Rear half of a toy robot's left upper arm, which turns at the shoulder. Here x runs outward along the shoulder axis from the toy's mid-plane; z is up.

- Front half: meets it on the axis plane. Outline: ball of 18.5 mm radius at x 57.5, bending into a 23 mm tube that points down at x 76. Its 4.4 mm bosses enter 1 mm at (61.5, 7.5) and (75, −13), for 2.2 x 6.5 screws from behind.
- Bearings: 10.6 mm bore at x 28.3–29.7, rear half only; 14.3 mm at 42.3–43.7 and 48.4–49.8. The arm can't pull out.
- Drive sleeve: 10.5 mm bore, x 30–39.8, gripping through an 8 x 1.5 O-ring at 36.4, squeezed 0.3.
- Lead grommet: 8.5 x 3.6 mm, from x 43.
- Forearm: hangs by a 15.2 x 14.2 mm hole in a deck, z −24.5 to −26.5; mustn't turn.
- Torso ribs, x 49.1–52.8, stop a flank 3 mm off the axis plane, 11.5–15.5 mm from the axis.
- 67 N at the fist, 92 mm down.
- 200,000 yearly.

Everything this half touches is round the axis or square to the parting plane, so it is one injection-moulded ABS shell that opens straight.

From the inside out, a 10.2 mm stub carries the O-ring in a groove with an 8.1 mm floor, which gives the 0.3 mm squeeze. A 5.3 mm lead passage leaves 1.4 mm of wall under that groove. A 17 mm flange at x 40 to 42 can't pass the 14.3 mm bearing, so the arm stays in. The 14 mm journal follows. Its grommet seat is 8.3 mm, 0.2 under the grommet, so closing the halves grips the leads.

At the elbow a square waist fills the forearm's hole and stops it turning; a 2.4 mm flange below carries it. The arm's walls are also 2.4 mm.

The stop lug is the most heavily loaded spot. 67 N at 92 mm puts about 460 N on it, and with each half 3 mm thick that would be some 50 MPa, above ABS's yield of about 42: the lug would fail by about a fifth. So it is 4 mm thick in this half, and the front half's designer is asked for the same 4 mm, as the two halves share the load. Together they bring it down to some 28 MPa, a third below yield. The torso's designer is asked to move the ribs back 1 mm, square to the lug's flanks, to keep the arm's swing; left where they are, they would stop the arm about 5° early each way.

CAD program (CadQuery, mm):

```python
"""Left arm rear."""

import math
import cadquery as cq

WALL = 1.4
DRAFT = 1.2
LEAD = 0.4  # lead-in at the mouth of a bore or socket
SCREW_HEAD, SCREW_CLEAR, SCREW_BOSS = 4.2, 2.5, 4.4  # joins the arm's halves
SEAT = 1.5  # plastic under a screw's head
SPIGOT = 1.0  # each boss enters the other half by this much, and locates it
ARMOUR_X = 48.4  # inner face of the torso's outermost bearing
BALL_X, BALL_R = 57.5, 18.5
ARM_X, ARM_R, ELBOW_R, ELBOW_Z = 76, 11.5, 13.5, -21
CUFF_Z = -24.5
ARM_SCREWS = [(61.5, 7.5), (75, -13)]
LEVER_X, LEVER_BORE = (30, 32.8, 39.8), 10.5  # its inner face, the fork's outer face, the sleeve's end
RING_CORD = 1.5
RING_SQUEEZE = 0.3
RING_X = 36.4
STUB_D, FLANGE_D, JOURNAL_D = LEVER_BORE - 0.3, 17, 14
FLANGE_X = (40, 42)
LUG_HALF = 4  # the stop lug's thickness in each half; at 3 it would yield
LUG_R = (10.5, 16)
ARM_NECK = (7.5, 7)  # half width and depth of the square waist in the cuff
ARM_WALL, CUFF_WALL = 2.4, 2
GROMMET_X = 43
GROMMET_LONG = 3.6
GROMMET_D = 8.5
BALL_FACE, ARM_END = ARMOUR_X + WALL + 3.6, CUFF_Z + 0.1  # where the ball is cut flat, and where the upper arm ends
ARM_FLANGE_Z = CUFF_Z - CUFF_WALL - 0.1 - ARM_WALL  # underside of the flange in the cuff
OUTSIDE = 25  # a depth beyond the skin


def tan(degrees):
    return math.tan(math.radians(degrees))


def prism(x0, x1, z0, z1, start, end, inset=0.0, draft=DRAFT):
    """A rectangle drawn from one depth to another; it has its size less inset at the start, and narrows by the draft."""
    return (
        cq.Workplane("XZ", origin=(0, -start, 0))
        .moveTo((x0 + x1) / 2, (z0 + z1) / 2)
        .rect(x1 - x0 - 2 * inset, z1 - z0 - 2 * inset)
        .extrude(end - start, taper=draft)
    )


def along_x(profile):
    """A solid of revolution about the x axis from (x, radius) points."""
    return cq.Workplane("XY").polyline(profile).close().revolve(360, (0, 0), (1, 0))


def along_pull(x, z, profile):
    """A solid of revolution along the pull from (radius, depth) points."""
    return (
        cq.Workplane("XY", origin=(x, 0, z))
        .polyline([(r, -deep) for r, deep in profile])
        .close()
        .revolve(360, (0, 0), (0, 1))
    )


def upright(z):
    """A level workplane on the arm's axis, with its x along y."""
    return cq.Workplane(cq.Plane((ARM_X, 0, z), (0, 1, 0), (0, 0, 1)))


def arm_body(grow):
    """Ball and elbow of the left upper arm."""
    ball = cq.Workplane("YZ", origin=(BALL_X, 0, 0)).sphere(BALL_R + grow)
    elbow = upright(ELBOW_Z).circle(ARM_R + grow).revolve(100, (0, ELBOW_R), (-1, ELBOW_R))
    tube = upright(ELBOW_Z - 8).circle(ARM_R + grow).extrude(8)
    return ball.union(elbow).union(tube).intersect(prism(BALL_FACE, 100, ARM_END, 30, 0, 25, -grow, 0.6))


(half, deep), under = ARM_NECK, ARM_FLANGE_Z + ARM_WALL
stub, flange, journal = STUB_D / 2, FLANGE_D / 2, JOURNAL_D / 2
floor = LEVER_BORE / 2 - RING_CORD + RING_SQUEEZE

# the stub in the lever, with its ring groove, flange and journal
shaft = along_x([
    (LEVER_X[0] - 2.7, 0),
    (LEVER_X[0] - 2.6, stub - 0.6),
    (LEVER_X[0] - 2, stub),
    (RING_X - 1, stub),
    (RING_X - 0.9, floor),
    (RING_X + 0.9, floor),
    (RING_X + 1, stub),
    (FLANGE_X[0], stub),
    (FLANGE_X[0] + 0.1, flange),
    (FLANGE_X[1] - 0.1, flange),
    (FLANGE_X[1], journal),
    (BALL_FACE + 1, journal),
    (BALL_FACE + 1, 0),
]).intersect(cq.Workplane("XY").box(400, 100, 400).translate((0, -50, 0)))

# half a disc in the cuff; both its faces lean in by the draft
disc_r = ARM_R - 0.5
disc = prism(ARM_X - disc_r - 1, ARM_X + disc_r + 1, ARM_FLANGE_Z, under, 0, disc_r + 1, 0, 0.55).intersect(
    upright(ARM_FLANGE_Z - 1).circle(disc_r).extrude(ARM_WALL + 2)
)
neck = prism(ARM_X - half, ARM_X + half, under - 0.6, ARM_END + 0.6, 0, deep, 0, 0.6)
lug = prism(ARMOUR_X + WALL + 0.6, BALL_FACE + 1, *LUG_R, 0, LUG_HALF)
skin = shaft.union(arm_body(0)).union(disc).union(neck).union(lug)

# the hollow, with a column left standing around each screw
room = arm_body(-ARM_WALL)
post = SCREW_HEAD / 2 + 1.4
for x, z in ARM_SCREWS:
    room = room.cut(along_pull(x, z, [
        (0, -1),
        (post, -1),
        (post + (OUTSIDE + 1) * tan(0.7), OUTSIDE),
        (0, OUTSIDE),
    ]))
shell = skin.cut(room)

# a socket for the other half's spigot, a clearance hole and a sunk seat for the head
socket, clear, head = SCREW_BOSS / 2 + 0.1, SCREW_CLEAR / 2, SCREW_HEAD / 2 + 0.25
for x, z in ARM_SCREWS:
    shell = shell.cut(along_pull(x, z, [
        (0, -1),
        (socket + LEAD, -1),
        (socket + LEAD, 0),
        (socket, LEAD),
        (socket, SPIGOT),
        (clear, SPIGOT),
        (clear, SPIGOT + SEAT),
        (head, SPIGOT + SEAT),
        (head + (OUTSIDE - SPIGOT - SEAT) * tan(0.7), OUTSIDE),
        (0, OUTSIDE),
    ]))

# the way through the stub, with the grommet's seat
narrow, wide, seat = floor - WALL, GROMMET_D / 2 - 0.1, GROMMET_X + GROMMET_LONG
way = along_x([
    (20, 0),
    (20, narrow),
    (GROMMET_X - 0.2, narrow),
    (GROMMET_X, wide),
    (seat, wide),
    (seat + 0.2, narrow),
    (seat + WALL, narrow),
    (seat + WALL + 0.2, wide),
    (BALL_FACE + 4, wide),
    (BALL_FACE + 4, 0),
])
waist = prism(ARM_X - half, ARM_X + half, ARM_FLANGE_Z - 4, ARM_END + 6, -1, deep - ARM_WALL, ARM_WALL, 0.8)

result = shell.cut(way).cut(waist).mirror("XZ")
```
